Please design the front half of a small tilting camera's case for a toy drone. Origin: tilt axis and centre plane; the joint with the rear half is the upright plane through the axis.

- Rear half at the joint: 22.6 wide, 16.4 high, the lower right corner (the drone's right) cut off by 5.5 mm. It has 1.6 mm sockets, 2.4 deep, at 8.6 left and 5.6 up, 8.6 left and 5.6 down, 8.6 right and 5.6 up.
- Face plate: 19.9 x 13.7 x 1.5 mm, same cut corner, its front 7.8 mm ahead of the axis. The camera behind it, 6.5 mm square with corners rounded by 0.7 mm and centred 3 mm right of the centre plane and 2 mm below the axis, ends 3.9 mm ahead.
- Servo: 6.2 mm high, centred on the axis, from 3.2 mm right to 9.8 mm left; reaches 3.2 mm ahead. Its 3.2 mm output leaves to the left along the axis, the leads to the right.
- Bearings: 6.2 mm bore, 11.7 to 12.7 mm from centre each side.
- Floor: 17.1 mm below the axis; the camera turns from level to straight down.

200,000 a year, outdoors.

The case carries only a few grams, so a light ABS moulding with 1.2 mm walls does. Splitting it through the axis lets camera and servo be laid in, and puts half of each trunnion on this piece.

The front ends 8.3 mm ahead of the axis. The lower edge then swings at √(8.3² + 8.2²) = 11.7 mm and clears the floor by 5.4 mm. The face plate sits 0.5 mm below the rim, on a narrow ledge all round, with 0.05 mm a side for glue. Behind the ledge the case is open for the camera, whose rounded lower right corner clears the ledge at the cut corner by 0.16 mm.

Each half trunnion is 6 mm across and ends 13 mm from centre, through the bearing. Its 4 mm bore passes the servo's output on one side and the leads on the other.

Three 1.4 mm pegs on bosses find the sockets. The cut corner has no room for a fourth, and none is needed to place the halves for gluing.

The model, in FreeCAD:

```python
"""Camera front, placed as in the drone: front toward -y, the drone's left toward +x, up +z.
The tilt axis runs along x at y = -52.5, z = 17.1; the floor is z = 0."""

import math
import FreeCAD as App
import Part
from FreeCAD import Vector

WALL = 1.0
CASE = 1.2
LEAST_DRAFT = 0.6
PLAY = 0.1
BOSS_R = 1.7
PEG_R = 0.8
TILT_Y = -52.5
TILT_Z = 17.1
POD_X = 11.3
POD_H = 8.2
POD_FRONT = -60.8
POD_CORNER = 5.5
POD_ROUND = 2.7
FACE_Y = -60.3
FACE_T = 1.5
TRUNNION_R, TRUNNION_END = 3, 13
X_AXIS = Vector(1, 0, 0)
Y_AXIS = Vector(0, 1, 0)


def outline(points, r, y):
    """A closed polygon of x and z at level y, its corners rounded by r."""
    arcs = []
    for corner in zip([points[-1], *points], points, [*points[1:], points[0]]):
        a, b, c = (Vector(x, y, z) for x, z in corner)
        u, v = (a - b).normalize(), (c - b).normalize()
        half = u.getAngle(v) / 2
        reach = r / math.tan(half)
        middle = b + (u + v).normalize() * (r / math.sin(half) - r)
        arcs.append(Part.Arc(b + u * reach, middle, b + v * reach))
    edges = []
    for arc, following in zip(arcs, [*arcs[1:], arcs[0]]):
        edges += [arc.toShape(), Part.makeLine(arc.EndPoint, following.StartPoint)]
    return Part.Wire(edges)


def inset(points, by):
    """The corners of a counterclockwise polygon, with each side moved inward."""
    moved = []
    for a, b, c in zip([points[-1], *points], points, [*points[1:], points[0]]):
        m, n = (Vector(p[1] - q[1], q[0] - p[0], 0).normalize() for p, q in ((a, b), (b, c)))
        shift = (m + n) * (by / (1 + m.dot(n)))
        moved.append((b[0] + shift.x, b[1] + shift.y))
    return moved


def pod_corners(half=POD_H, corner=POD_CORNER):
    return [(POD_X, TILT_Z + half), (-POD_X, TILT_Z + half), (-POD_X, TILT_Z - half + corner), (corner - POD_X, TILT_Z - half), (POD_X, TILT_Z - half)]


def narrowing(length, slope):
    return length * math.tan(math.radians(slope))


def pod_prism(inward, a, b, slope=0):
    """The pod's outline, moved inward, from level a to b and narrowing by the slope in degrees."""
    r = max(POD_ROUND - inward, 0.4)
    by = narrowing(abs(b - a), slope)
    near = outline(inset(pod_corners(), inward), r, a)
    far = outline(inset(pod_corners(), inward + by), r - by, b)
    return Part.makeLoft([near, far], True, True)


def trunnions(near, far):
    """Half of each hollow trunnion, on one side of the case's seam."""
    length = TRUNNION_END - POD_X + 0.6
    left = Part.makeCylinder(TRUNNION_R, length, Vector(POD_X - 0.6, TILT_Y, TILT_Z), X_AXIS)
    right = Part.makeCylinder(TRUNNION_R, length, Vector(-TRUNNION_END, TILT_Y, TILT_Z), X_AXIS)
    side = Part.makeBox(40, abs(far - near), 30, Vector(-20, min(near, far), 0))
    return [left.common(side), right.common(side)]


def boss(x, z, a, b):
    r = BOSS_R + 0.2
    return Part.makeCone(r, r - narrowing(b - a, LEAST_DRAFT), b - a, Vector(x, a, z), Y_AXIS)


def peg(r, x, z, a, b):
    """A round peg from level a to b, with a lead-in at the tip."""
    shoulder = b - 0.4
    shank = Part.makeCylinder(r, shoulder - a, Vector(x, a, z), Y_AXIS)
    tip = Part.makeCone(r, r - narrowing(0.4, 30), 0.4, Vector(x, shoulder, z), Y_AXIS)
    return shank.fuse(tip)


POD_PEGS = [(-8.6, TILT_Z + 5.6), (8.6, TILT_Z + 5.6), (8.6, TILT_Z - 5.6)]

ledge = FACE_Y + FACE_T
front = pod_prism(0, TILT_Y, POD_FRONT, LEAST_DRAFT)
front = front.makeChamfer(0.2, [e for e in front.Edges if abs(e.CenterOfMass.y - POD_FRONT) < 1e-3])
front = front.multiFuse(trunnions(TILT_Y, POD_FRONT)).removeSplitter()
front = front.cut(pod_prism(CASE, TILT_Y, ledge + CASE, LEAST_DRAFT))
front = front.cut(pod_prism(CASE + 0.1, POD_FRONT, ledge))
front = front.cut(pod_prism(1.9, POD_FRONT, TILT_Y))
front = front.multiFuse([boss(x, z, ledge + 0.1, TILT_Y) for x, z in POD_PEGS]).removeSplitter()
front = front.multiFuse([peg(PEG_R - PLAY, x, z, TILT_Y, TILT_Y + 2.1) for x, z in POD_PEGS])
front = front.cut(Part.makeCylinder(TRUNNION_R - WALL, 40, Vector(-20, TILT_Y, TILT_Z), X_AXIS))

result = front.removeSplitter()
Part.show(result)
```
